A toy robot's stop button sits in its sloping chest and works a small switch behind it. Measure from the middle of the switch's plunger, which is 3.5 mm across, faces straight forward and clicks after 0.25 mm. The chest's surface is 4.3 mm ahead and leans back 23 degrees. Its opening, seen from the front, is a cushion shape of 29.5 x 19.7 mm centred on the plunger. Behind the shell, above and below the opening and 7.6 to 11.4 mm either side of the middle, are four seats that keep the button from falling out; their common plane has the chest's lean and passes 1.4 mm ahead of the plunger. A child may press anywhere on the face, with up to 50 N, and it must still click. The yearly need is 200,000.

Small fingers miss the middle, so the button must work when it tilts. I give it a tab at each corner, 1.1 mm thick, resting on the four seats. Pressed off its middle, it rocks on the far pair and still drives the central stem into the switch.

The stem is a short cup that holds a silicone plug of 50 Shore A, 3.5 mm across and 3.5 mm long, pushed in 1.5 mm deep. The plug stops 0.15 mm short of the plunger, so the switch is never held half pressed, and the plug can't fall out. The click comes after 0.5 mm, of which the plug's own give is 0.1 mm.

With a rigid stem the plunger would be the button's only stop. It would take 50 N from the middle and 50 x (14.4 + 11) / 11 = 115 N from a side edge, and common switches of this size bear 30 to 50 N. So a leg 2.5 mm thick stands 5.5 mm to each side of the plug and ends 4 mm behind the plunger's face. The legs meet the switch's board, 5 mm behind that face, after 1 mm of travel. By then the plug's free 2 mm are squeezed by 1 - 0.15 - 0.25 = 0.6 mm; at that 30% it carries about 1.5 MPa over 9.6 mm2, so the plunger gets some 14 N.

Pressed at a side edge, the near leg lands when the middle has moved 1 x 11 / (11 + 6.75) = 0.62 mm, which is still past the click. That leg takes up to 50 x 25.4 / 17.75 = 72 N. Pressed at the upper edge right over a leg, the button rocks on its lower tabs, and that leg takes more: 50 x (9.5 + 10.6) / (10.6 + 1.25) = 85 N, or 85 / 4.9 = 17 MPa, which ABS carries. I ask the board's designer to keep tracks 2 mm away from the middle of each leg's landing.

With its draft the outline is about 28.8 x 19 mm in the opening, a good 0.3 mm clear all round, so it can tilt past the click without binding. Pressed hard at its lower edge, it just touches the opening above and below before the legs land. The face is crowned to a 110 mm radius, parallel to the chest, with three small dimples low on it. It is moulded as a hollow cap with 1.8 mm sides, parted along the sloping edge of its skirt. The gate goes on a lower tab, out of sight.

CAD program (FreeCAD, mm):

```python
"""Chest button. Pressed off its middle, it rocks on the far tabs; its two legs stop it on the switch's board.

It is drawn in its place in the robot: front is -y, up is +z, and the middle of the plunger's face is at (0, -17.6, 49.4).
"""

import math
import FreeCAD as App
import Part
from FreeCAD import Vector

DRAFT = 0.7  # bosses, ribs and bores
SIDES = (1, -1)
BUTTON_W = 29
BUTTON_H = 19.2
BUTTON_Z = 49.4
BUTTON_FULL = 3.8
BUTTON_Y, BUTTON_TILT, BUTTON_CROWN_R, BUTTON_WALL, BUTTON_DEPTH = -23.2, 23, 110, 1.8, 5
DIMPLE_PITCH, DIMPLE_Z, DIMPLE_D = 4.6, 43.5, 1.5
BUTTON_TAB_X, BUTTON_TAB_OUT, BUTTON_TAB_T, STEM_PLAY = (8, 11), 1, 1.1, 0.15  # the button rocks on a tab at each corner
BUTTON_BOARD_Y = -12.6
TACT_H = 5
PLUG_D, PLUG_FREE, PLUG_SUNK, CUP_D = 3.5, 2, 1.5, 5  # a silicone plug, a piece of its own, sits in the stem's cup and spares the plunger
LEG_X, LEG_D, LEG_TRAVEL = 5.5, 2.5, 1  # the legs pass the switch and meet its board after this travel


def slope(degrees):
    return math.tan(math.radians(degrees))


def pin(tip, root, d):
    """A round boss or core pin, d across at its tip and wider toward its root."""
    way = Vector(*root) - Vector(*tip)
    return Part.makeCone(d / 2, d / 2 + way.Length * slope(DRAFT), way.Length, Vector(*tip), way)


def cushion(half, low, high, full, count=48):
    """Points (x, z) round a rounded rectangle with bowed sides."""
    points = []
    for k in range(count):
        angle = math.radians(360 * k / count - 90)
        u, v = math.cos(angle), math.sin(angle)
        reach = (abs(u) ** full + abs(v) ** full) ** (-1 / full)
        points.append((half * reach * u, (low + high + (high - low) * reach * v) / 2))
    return points


def ring(points, y):
    """A smooth closed wire through points (x, z) at y."""
    spots = [Vector(x, y, z) for x, z in points]
    curve = Part.BSplineCurve()
    curve.interpolate(Points=spots, PeriodicFlag=True, Parameters=[float(k) for k in range(len(spots) + 1)])
    return Part.Wire([curve.toShape()])


def cushion_prism(width, height, z, full, y_from, y_to, draft):
    """A cushion outline run along y; it has its sizes at y_from and narrows by the draft."""
    ends = [(y, abs(y - y_from) * slope(draft)) for y in (y_from, y_to)]
    return Part.makeLoft([ring(cushion(width / 2 - less, z - height / 2 + less, z + height / 2 - less, full), y) for y, less in ends], True, True)


def button_plane(depth):
    """Parallel to the sloping chest, this far behind the button's crown."""
    crown = App.Placement(Vector(0, BUTTON_Y, BUTTON_Z), App.Rotation(Vector(1, 0, 0), 90 - BUTTON_TILT))
    return crown * App.Placement(Vector(0, 0, -depth), App.Rotation())


def button_tabs():
    """Bars along y through the button's four corners, of which its tabs are slices."""
    inner, outer = BUTTON_TAB_X
    bars = []
    for s in SIDES:
        for t in SIDES:
            x = min(s * inner, s * outer)
            z = BUTTON_Z + min(t * BUTTON_H / 4, t * (BUTTON_H / 2 + BUTTON_TAB_OUT))
            bars.append(Part.makeBox(outer - inner, 22, BUTTON_H / 4 + BUTTON_TAB_OUT, Vector(x, -30, z)))
    return bars


def before_button(depth):
    return Part.makeBox(120, 120, 60, Vector(-60, -60, 0)).transformed(button_plane(depth).toMatrix())


def button_dome(depth):
    return Part.makeSphere(BUTTON_CROWN_R - depth, button_plane(BUTTON_CROWN_R).Base)


def button_hollow(wall):
    return cushion_prism(BUTTON_W - 2 * wall, BUTTON_H - 2 * wall, BUTTON_Z, BUTTON_FULL, -12, -30, DRAFT).common(button_dome(wall + 0.2))


stem_end, skirt = BUTTON_BOARD_Y - TACT_H - STEM_PLAY, before_button(BUTTON_DEPTH)
button = cushion_prism(BUTTON_W, BUTTON_H, BUTTON_Z, BUTTON_FULL, -12, -30, DRAFT)
button = button.common(button_dome(0))
crown_edges = [e for f in button.Faces if isinstance(f.Surface, Part.Sphere) for e in f.Edges]
button = button.makeFillet(0.7, crown_edges)
button = button.fuse([bar.cut(before_button(BUTTON_DEPTH - BUTTON_TAB_T)) for bar in button_tabs()])
button = button.common(skirt)
button = button.cut(button_hollow(BUTTON_WALL))
cup_rim = stem_end - PLUG_FREE  # the plug reaches on to stem_end
button = button.fuse(pin((0, cup_rim, BUTTON_Z), (0, BUTTON_Y - 1, BUTTON_Z), CUP_D).common(button_dome(BUTTON_WALL / 2)))
button = button.cut(pin((0, cup_rim - PLUG_SUNK, BUTTON_Z), (0, stem_end, BUTTON_Z), PLUG_D - 0.2))
button = button.fuse([pin((s * LEG_X, BUTTON_BOARD_Y - LEG_TRAVEL, BUTTON_Z), (s * LEG_X, BUTTON_Y + 1, BUTTON_Z), LEG_D) for s in SIDES])
for k in (-1, 0, 1):
    at = button_plane(-0.2).multVec(Vector(k * DIMPLE_PITCH, (DIMPLE_Z - BUTTON_Z) / math.cos(math.radians(BUTTON_TILT)), 0))
    button = button.cut(Part.makeSphere(DIMPLE_D * 0.6, at))

result = button.removeSplitter()
Part.show(result)
```
